A spray nozzle hangs on a tube under each motor of a drone. This part joins the tube to the flat cover above and lets the hose in. Datum: the cover's underside, on the tube's axis.

- **Cover:** two 3.4 mm holes, 5.5 mm to either side, square to the arm; M3 screws come from above.
- **Tube:** 18 mm outside, 16 mm inside, top end 32 mm down. It has a 3.4 mm hole 40 mm down, facing the aircraft's middle.
- **Hose:** 8 mm, comes level from that same side, 14 mm down, and turns into the tube with a 26 mm bend.

The nozzle's tip, 195 mm down, may be brushed sideways with 10 N. Wet, with crop chemicals. 800 a year.

Tube and hose share one axis at the bottom, but the hose comes in from the side. So the part is a hollow round post with a window. I turn it from 6061 bar, mill the window, tap the threads in a jig and anodise it.

It is 22 mm across and 46 mm long. A solid head of 6 mm takes the two M3 threads. The tube enters an 18.2 mm bore for 14 mm, up to a shoulder at 32 mm. There it is bonded, and an M3 screw 40 mm down sets which way the nozzle faces.

On its bend the hose crosses the wall about 19 to 21 mm down, sloping. The window is centred at 19 mm and is 24 mm high and 11 mm wide, so the hose passes with room for a rubber edge. The wall is 3 mm there, which leaves a stiff section beside the window for the 10 N brush.

CAD program (CadQuery, mm):

```python
"""Drop socket."""

import cadquery as cq

LEAD_IN = 0.5
DROP_SOCKET_D = 22
DROP_SOCKET_L = 46
DROP_HEAD = 6
DROP_SEAT = 32
DROP_SCREWS = 5.5
DROP_WINDOW = (24, 11)
DROP_WINDOW_Z = -19
DROP_PIN_Z = -40
TUBE_D, TUBE_WALL, TUBE_PLAY = 18, 1, 0.2


def half_section(*corners):
    """The half section of a round piece, as (radius, z)."""
    return cq.Workplane("XZ").polyline(corners).close()


def drop_window():
    """The hose enters the socket here."""
    return cq.Workplane("YZ").center(0, DROP_WINDOW_Z).slot2D(*DROP_WINDOW, angle=90)


bore = TUBE_D + TUBE_PLAY
socket = half_section(
    (0, 0),
    (DROP_SOCKET_D / 2, 0),
    (DROP_SOCKET_D / 2, LEAD_IN - DROP_SOCKET_L),
    (DROP_SOCKET_D / 2 - LEAD_IN, -DROP_SOCKET_L),
    (bore / 2 + LEAD_IN, -DROP_SOCKET_L),
    (bore / 2, LEAD_IN - DROP_SOCKET_L),
    (bore / 2, -DROP_SEAT),
    (TUBE_D / 2 - TUBE_WALL, -DROP_SEAT),
    (TUBE_D / 2 - TUBE_WALL, -DROP_HEAD),
    (0, -DROP_HEAD),
).revolve(360, (0, 0, 0), (0, 1, 0))

screws = (
    cq.Workplane("XY")
    .pushPoints([(0, -DROP_SCREWS), (0, DROP_SCREWS)])
    .circle(3 / 2)
    .extrude(-DROP_HEAD)
)
pin = cq.Workplane("YZ").center(0, DROP_PIN_Z).circle(3 / 2).extrude(-DROP_SOCKET_D)

result = socket.cut(drop_window().extrude(-DROP_SOCKET_D)).cut(screws).cut(pin)
```
